Two mains temperature controllers on a hot food cabinet each need a knob that greasy fingers can turn. Both use the same one. The datum is the panel's face, on the shaft's axis.

- Shaft 6 mm, 4.5 mm across its flat. The flat begins 7 mm above the panel and the shaft ends at 21 mm.
- A nut, 18.5 mm across its corners and 5 mm high, and a bush 6 mm high surround the shaft.
- It turns through 270°, with settings 0 to 10 read against a line on the panel that begins 22.5 mm from the axis.
- Must not pull off in use, but must come off for service.
- The shaft belongs to a live-voltage device: the hand must not touch it, and the knob must not feed a fire.
- 4,000 a year.

Live parts behind it settle the material: PC-ABS of class V0, which insulates and stops burning by itself. At 4,000 alike a year, one injection mould is worth making.

The skirt is 42 mm across, so it stops 1.5 mm short of the panel's line. It carries eleven marks, 27° apart, which cover the 270°. The grip above is 30 mm across at its foot, with sixteen flutes for greasy fingers, and the knob is 24 mm high.

Inside, it is hollow to clear the nut and bush. The boss begins 10 mm up. Its D-shaped bore takes the turning force on the shaft's flat, and ends blind under 2.2 mm of plastic, so the shaft is covered.

An M3 set screw presses on the flat from the side, 19 mm up. It only has to stop the knob from pulling off. As it is metal and touches the shaft, it must be no longer than 10 mm: its outer end then lies 1.3 mm below the floor of the flute, where the hand does not reach it. A slide in the mould forms its hole, which is then tapped.

The model, in CadQuery:

```python
"""Knob. z = 0 is its foot, which stands 0.8 mm off the panel's face."""

import math

import cadquery as cq

DRAFT = 1
KNOB_SKIRT = 42
KNOB_D = 30
KNOB_H = 24
KNOB_BOSS = 10
KNOB_SCREW_Z = 19
KNOB_TURN = 270


def turned(*points):
    return cq.Workplane("XZ").polyline(points).close().revolve(360, (0, 0, 0), (0, 1, 0))


def knob_moulding():
    knob = turned((0, 0), (KNOB_SKIRT / 2, 0), (KNOB_SKIRT / 2 - 0.05, 2), (KNOB_D / 2, 6), (KNOB_D / 2 - 2, KNOB_H - 1), (KNOB_D / 2 - 3, KNOB_H), (0, KNOB_H))

    flute = cq.Workplane("XY").circle(2).extrude(KNOB_H).rotate((0, 0, 0), (0, 1, 0), -6).translate((0, 0, 6)).val()
    flutes = cq.Workplane("XY").polarArray(KNOB_D / 2 + 1.2, 0, 360, 16).eachpoint(lambda loc: flute.moved(loc))
    knob = knob.cut(flutes)

    mark = cq.Workplane("XY").box(4, 0.8, 0.8).rotate((0, 0, 0), (0, 1, 0), 35).translate((0, 0, 3.5)).val()
    marks = cq.Workplane("XY").polarArray(KNOB_SKIRT / 2 - 2.4, 90, KNOB_TURN, 11).eachpoint(lambda loc: mark.moved(loc))  # settings 0 to 10
    knob = knob.cut(marks)

    knob = knob.cut(turned((0, 0), (KNOB_SKIRT / 2 - 2.5, 0), (KNOB_D / 2 - 2.6, 4.6), (KNOB_D / 2 - 4.6, KNOB_H - 2.2), (4.6, KNOB_H - 2.2), (4.4, KNOB_BOSS), (0, KNOB_BOSS)))
    knob = knob.faces("|Z").faces(">Z[-2]").edges().fillet(0.6)

    # boss for the set screw
    boss = (
        cq.Workplane("XY", origin=(0, 0, KNOB_H - 2))
        .center(0, -7.5)
        .rect(6.2, 9)
        .extrude(KNOB_SCREW_Z - KNOB_H - 1, taper=DRAFT)
    )
    knob = knob.union(boss)

    # for a 6 mm shaft, 4.5 across its flat
    half_flat = math.sqrt(3.2**2 - 1.7**2)
    bore = (
        cq.Workplane("XY", origin=(0, 0, KNOB_BOSS))
        .moveTo(-half_flat, -1.7)
        .lineTo(half_flat, -1.7)
        .threePointArc((0, 3.2), (-half_flat, -1.7))
        .close()
        .extrude(KNOB_H - 2.2 - KNOB_BOSS, taper=0.52)
    )
    return knob.cut(bore)


# from the flat of a 6 mm shaft
screw_hole = cq.Workplane("XZ", origin=(0, -1.5, KNOB_SCREW_Z)).circle(1.5).extrude(KNOB_D / 2)

result = knob_moulding().cut(screw_hole)
```
